We need 500,000 caps a year for a line insulator. Each holds a glass head below and the ball of the next unit above.

Heights are from the cap's mouth. The head is 78 mm across, with a 23 mm corner radius and its top at 71. Mortar, 2 mm or thicker, surrounds it; a cushion 89 to 97 mm across lies under the mouth. The ball slides in square from the front and seats on a 27 mm radius with its crown at 109.9. IEC 60120 size 20 asks for a 23 to 25.1 mm slot, a room 42.5 wide and 29.3 high, and an entry 20.5 high. A rib 140 mm across, 33.8 above the ball's end, must pass over the cap.

A lock 9.5 wide and 7 high enters from behind, centred 5 mm above the room's floor; inside, its tips spread to 20.5.

The ball's shank must be able to swing a little. Pull: 80 kN in test, 160 at failure. Thirty years outdoors.

Both the bell and the socket are undercut, which suits a casting with two cores. Ductile iron gives the strength and some stretch; hot-dip zinc gives the life outdoors. The cap is cast on its side, and only the lock's hole is drilled.

Inside the bell, three tapers run between 85 and 90 mm across and wedge on the mortar. A hoop at the mouth takes their outward thrust. The wall is thinnest above the top taper, about 5 mm: 1,520 mm², so 105 MPa at 160 kN.

The slot is 24.4 mm wide, the room 44 by 29.7 and the entry 21.5 high, which leaves room for zinc. The slot widens upward for swing. The crown falls to the back, because a level one would stand 4 mm into the passing rib. The back wall is thick enough to guide the lock in 12.5 mm of 11 mm bore, and a pocket inside it takes the spread tips.

CAD program (CadQuery, mm):

```python
"""Cap."""

import cadquery as cq
from math import cos, radians, sin, tan

SPACING = 170
SKIRT_TOP = 63
HEAD_TOP = 136
HEAD_CORNER = 23
BALL_H = 18.9
BALL_SEAT_R = 27
BALL_EDGE_R = 5.7
PIN_Z = -14
RING_OD = 97
RING_T = 2
CAP_Z = SKIRT_TOP + RING_T
CAP_H, BELL_R, BELL_TAPER, BELL_H, BELL_CORNER = 118, 51, 2, 87, 32
SILL_Y, SILL_SLOPE = 33.5, 38  # the flat on the bell's shoulder, under the entry
HOOP_R, HOOP_Z = 56, 8
LIP_R, LIP_EDGE, WEDGE_R, WEDGES, WEDGE_PITCH = 42.5, 2, 45, 3, 16  # tapers that bear on the cement
CEILING = HEAD_TOP + 3 - CAP_Z
HOUSING = [(56, 42, 35, 17), (CAP_H + 1, 38, 26, 10)]  # height, half width, front, corner radius
HOUSING_BOW, HOUSING_EDGE, HOUSING_BLEND, MOUTH_EDGE = 3, 8, 6, 2.5
HOUSING_BACK = 3  # thickens the back wall, which ties the lips and guides the split pin
CROWN_R, CROWN_Y = 250, -30  # the crown falls to the back, under the inner rib of a unit that slides in square
SLOT_W, ROOM_W, ROOM_H, ENTRY_H = 24.4, 44, 29.7, 21.5
FLARE_Z, FLARE_R, THROAT_EDGE = 25, 30, 2  # the neck slot opens upward, so that the ball tilts 4 to 5 degrees seated and 8 slack
FLOOR = PIN_Z + BALL_H + SPACING - ROOM_H - CAP_Z
HOLE_D, HOLE_Z, SINK_D, BACK_Y = 11, FLOOR + 5, 16, 44  # the split pin's countersunk hole
POCKET_W, POCKET_H, POCKET_Y = 25, 13, 29  # takes the split pin's hump or tips


def outline(corners):
    """A face through corners (x, y), rounded where they are (x, y, radius)."""
    face = cq.Sketch().face(cq.Wire.makePolygon([cq.Vector(*c[:2]) for c in corners], close=True))
    for x, y, radius in (c for c in corners if len(c) == 3):
        face = face.vertices(cq.selectors.NearestToPointSelector((x, y, 0))).fillet(radius).reset()
    return face


def turned(corners):
    """The outline (r, z) revolved about z."""
    return cq.Workplane("XZ").placeSketch(outline(corners)).revolve(360, (0, 0, 0), (0, 1, 0))


def joint(body, *parts):
    """The edges of body that none of its parts has: those where the parts meet."""
    old = cq.Compound.makeCompound([e for part in parts for e in part.edges().vals()])
    return body.edges().filter(
        lambda e: cq.Vertex.makeVertex(*e.positionAt(0.4).toTuple()).distance(old) > 1e-3
    )


BELL_ROOM = [(0, -RING_T), (WEDGE_R, -RING_T), (WEDGE_R, 0), (LIP_R, 0, LIP_EDGE),
             *[c for i in range(WEDGES) for c in ((LIP_R, 4 + i * WEDGE_PITCH, 3), (WEDGE_R, (i + 1) * WEDGE_PITCH, 3))],
             (WEDGE_R - 2, CEILING, HEAD_CORNER + 3), (0, CEILING)]


def bell():
    body = turned([(0, 0), (RING_OD / 2 + 1, 0, 2), (HOOP_R, HOOP_Z, 8), (BELL_R, 2 * HOOP_Z, 8),
                   (BELL_R - BELL_TAPER, BELL_H, BELL_CORNER), (0, BELL_H)])
    sill = cq.Plane((0, -SILL_Y, FLOOR), (1, 0, 0), (0, -1, tan(radians(SILL_SLOPE))))
    return (
        body.cut(cq.Workplane(sill).rect(4 * BELL_R, 4 * BELL_R).extrude(BELL_H))
        .faces(cq.selectors.ParallelDirSelector(sill.zDir))
        .edges()
        .fillet(HOUSING_EDGE)
    )


def cap_body():
    """The cap's outside: the bell with its hoop, and the socket's housing."""
    sections = []
    for z, half, front, corner in HOUSING:
        section = (
            cq.Workplane("XY", origin=(0, 0, z))
            .moveTo(half, HOUSING_BACK)
            .threePointArc((0, half + HOUSING_BACK), (-half, HOUSING_BACK))
            .lineTo(-half, -front)
            .threePointArc((0, -front - HOUSING_BOW), (half, -front))
            .close()
        )
        sections.append(section.val().fillet2D(corner, section.vertices("<Y").vals()))
    crown = cq.Workplane("XZ", origin=(0, CROWN_Y, CAP_H - CROWN_R)).sphere(CROWN_R)
    housing = (
        cq.Workplane(obj=cq.Solid.makeLoft(sections, True))
        .intersect(crown)
        .faces(">Z")
        .edges()
        .fillet(HOUSING_EDGE)
    )
    base = bell()
    return joint(housing.union(base), housing, base).fillet(HOUSING_BLEND)


def right_half(section):
    """The part of a section at x > 0, to revolve."""
    return section.push([(CAP_H, 0)]).rect(2 * CAP_H, 2 * CAP_H, mode="i").reset()


def socket_section(height):
    """The section of the socket's room or entry, under a roof of the ball's radius."""
    return (
        cq.Sketch()
        .push([(0, height - BALL_SEAT_R)])
        .circle(BALL_SEAT_R)
        .reset()
        .push([(0, height)])
        .rect(ROOM_W, 2 * height, mode="i")
        .reset()
        .vertices()
        .fillet(BALL_EDGE_R)
        .reset()
    )


def neck_section():
    """The section of the flared neck slot."""
    (mid_x, mid_y), (top_x, top_y) = [
        (SLOT_W / 2 + FLARE_R * (1 - cos(radians(a))), FLARE_Z + FLARE_R * sin(radians(a))) for a in (20, 40)
    ]
    wire = (
        cq.Workplane("XY")
        .moveTo(-SLOT_W / 2, ENTRY_H / 2)
        .lineTo(SLOT_W / 2, ENTRY_H / 2)
        .lineTo(SLOT_W / 2, FLARE_Z)
        .threePointArc((mid_x, mid_y), (top_x, top_y))
        .lineTo(-top_x, top_y)
        .threePointArc((-mid_x, mid_y), (-SLOT_W / 2, FLARE_Z))
        .close()
        .val()
    )
    return cq.Sketch().face(wire)


def neck_slot(upright, reach):
    back = upright.placeSketch(right_half(neck_section())).revolve(180, (0, 0, 0), (0, 1, 0))
    return back.union(upright.placeSketch(neck_section()).extrude(reach))


def socket_room(reach=BELL_R):
    """The ball's room, its entry, the neck slot and the split pin's pocket."""
    upright = cq.Workplane("XZ", origin=(0, 0, FLOOR))
    pocket = (
        cq.Workplane("XY", origin=(0, 0, FLOOR))
        .box(POCKET_W, POCKET_Y, POCKET_H, centered=(True, False, False))
        .edges("|Y")
        .fillet(3)
    )
    room = (
        upright.placeSketch(right_half(socket_section(ROOM_H)))
        .revolve(360, (0, 0, 0), (0, 1, 0))
        .union(upright.placeSketch(socket_section(ENTRY_H)).extrude(reach))
        .union(pocket)
        .faces(">Y")
        .edges()
        .fillet(MOUTH_EDGE)
    )
    neck = neck_slot(upright, reach)
    return joint(room.union(neck), room, neck).fillet(THROAT_EDGE)


def cap_casting():
    body = cap_body().cut(turned(BELL_ROOM))
    room = socket_room()
    return joint(body.cut(room), body, room).fillet(MOUTH_EDGE)


def pin_hole():
    """The split pin's hole, with its countersink open to the back."""
    depth = BACK_Y - ROOM_W / 2
    return (
        cq.Workplane("XY", origin=(0, BACK_Y, HOLE_Z))
        .polyline([(0, -depth), (HOLE_D / 2, -depth), (HOLE_D / 2, (HOLE_D - SINK_D) / 2),
                   (SINK_D / 2, 0), (SINK_D / 2, depth), (0, depth)])
        .close()
        .revolve(360, (0, 0, 0), (0, 1, 0))
    )


result = cap_casting().cut(pin_hole())
```
